In a laser welding head this block carries the fibre's socket and the lens that makes its beam parallel. Heights run from the block's lower face.

- Below: the mirror housing, with four M4 threads on a 40 mm square round the beam.
- Lens: 30 mm across, flat side up at height 25. It goes in from below with its O-ring and spacer. The flat side must be 121.9 mm from the fibre's end: 121.3 mm in air, and 0.6 mm more for the drawer's glass.
- Above: the fibre socket, held by four M3 screws on 41 x 16 mm. The fibre's end lies 39.3 mm above its foot.
- Directly under the socket, a glass drawer 29.7 mm wide and 7.9 mm high, with a 2 mm fused silica glass across the beam, slides in from one side, held by an M3 screw 5 mm below its underside.
- A water-cooled plate is held on another side by two M4 screws, at heights 20 and 80 mm and 12 mm off the beam's line.
- The next unit's face is 27 mm from the beam.
- Beam way 22 mm. 400 a year.

The optics set the height: 25 + 121.9 - 39.3 = 107.6 mm. The glass's share in that is 2 x (1 - 1/1.45) = 0.6 mm, and it counts: a block 107 mm high, which leaves it out, holds the fibre 0.6 mm too near the lens, and the beam leaves slightly spread. The drawer's slot and thread are measured from the top, so that they stay directly under the socket. The neighbour sets the width: a 52 mm square leaves 1 mm beside it.

The material is 6061, which carries heat to the cooled plate and mills cleanly. Anodising keeps the surface hard and free of dust. At this number a block milled from solid needs no tooling, and one piece keeps lens and socket in line.

The lens seat is bored 30 mm wide and 25 mm deep from below. Its floor, with the 22 mm beam way through it, sets the lens's height. The four M4 screws can't be 107.6 mm long and still be stiff, so they are sunk to 30 mm above the lower face, where ordinary 40 mm screws reach 10 mm into the housing.

On top, a slot 30 mm wide and 8 mm deep opens to one side for the drawer, between the socket's screws. The drawer's thread is below it. Two M4 threads on another side hold the cooled plate, and the drawer's side has a shallow label recess.

CAD program (FreeCAD, mm):

```python
"""Collimator block."""

import math
import FreeCAD as App
import Part
from FreeCAD import Vector


def corners(w, h=None, at=(0, 0)):
    return [(at[0] + i * w / 2, at[1] + j * (h or w) / 2) for i, j in ((1, 1), (-1, 1), (-1, -1), (1, -1))]


PITCH = {3: 0.5, 4: 0.7, 5: 0.8, 6: 1, 8: 1.25, 10: 1.5, 12: 1.75, 16: 2, 24: 1.5}
CLEAR = {3: 3.4, 4: 4.5, 5: 5.5, 6: 6.6, 8: 9, 10: 11, 12: 13.5, 16: 18}
SINK = {3: 6.5, 4: 7.6, 5: 9.5, 6: 11, 8: 14.5, 10: 17.5}
POINT = 140  # carbide drills
LEAD = 0.5  # lead-in chamfers
STACK_W = 52
STACK_PITCH = 40
BEAM_D = 22
COLLIMATOR_H = 107.6  # holds the fibre's end in the lens's focus; 0.6 of it is for the drawer's glass
LENS_D = 30
LENS_SEAT = 25
DRAWER_W, DRAWER_H = 30, 8
QBH_SCREWS = corners(41, 16)
COOLER_SCREWS = [(-12, -30), (-12, 30)]

X, Y, Z = Vector(1, 0, 0), Vector(0, 1, 0), Vector(0, 0, 1)


def rounded_box(size, corner, axis, r):
    """A box with its edges along the axis rounded."""
    box = Part.makeBox(*size, corner)
    edges = [e for e in box.Edges if abs(e.tangentAt(e.FirstParameter).dot(axis)) > 0.99]
    return box.makeFillet(r, edges)


def tapped(at, way, m, depth):
    """A tapped hole that goes in along way: the thread, its core drill and the drill's point."""
    core_r = (m - PITCH[m]) / 2
    core_depth = depth + 2.5 * PITCH[m]
    thread = Part.makeCylinder(m / 2, depth, at, way)
    core = Part.makeCylinder(core_r, core_depth, at, way)
    tip = Part.makeCone(core_r, 0, core_r / math.tan(math.radians(POINT / 2)), at + way * core_depth, way)
    return [thread, core, tip]


blank = rounded_box((STACK_W, STACK_W, COLLIMATOR_H), Vector(-STACK_W / 2, -STACK_W / 2, 0), Z, 5)

# beam way
features = [Part.makeCylinder(BEAM_D / 2, COLLIMATOR_H)]

# lens seat
features += [Part.makeCylinder(LENS_D / 2, LENS_SEAT), Part.makeCone(LENS_D / 2 + LEAD, LENS_D / 2, LEAD)]

# screws, with their heads sunk to 30 above the bottom
for x, y in corners(STACK_PITCH):
    features.append(Part.makeCylinder(CLEAR[4] / 2, COLLIMATOR_H, Vector(x, y, 0)))
    features.append(Part.makeCylinder(SINK[4] / 2, COLLIMATOR_H - 30, Vector(x, y, 30)))

# socket screws
for x, y in QBH_SCREWS:
    features += tapped(Vector(x, y, COLLIMATOR_H), -Z, 3, 8)

# drawer way
features.append(rounded_box((DRAWER_W, 2 * DRAWER_W, DRAWER_H),
                            Vector(-DRAWER_W / 2, -1.5 * DRAWER_W, COLLIMATOR_H - DRAWER_H), Z, 4.5))

# drawer screw
features += tapped(Vector(0, -STACK_W / 2, COLLIMATOR_H - DRAWER_H - 5), Y, 3, 7)

# label recess
features.append(rounded_box((11, 1.5, 70), Vector(6 - 11 / 2, -STACK_W / 2, 45 - 70 / 2), Y, 5))

# cooler screws
for y, z in COOLER_SCREWS:
    features += tapped(Vector(-STACK_W / 2, y, z + 50), X, 4, 9.5)

part = blank
for feature in features:
    part = part.cut(feature)

result = part.removeSplitter()
Part.show(result)
```
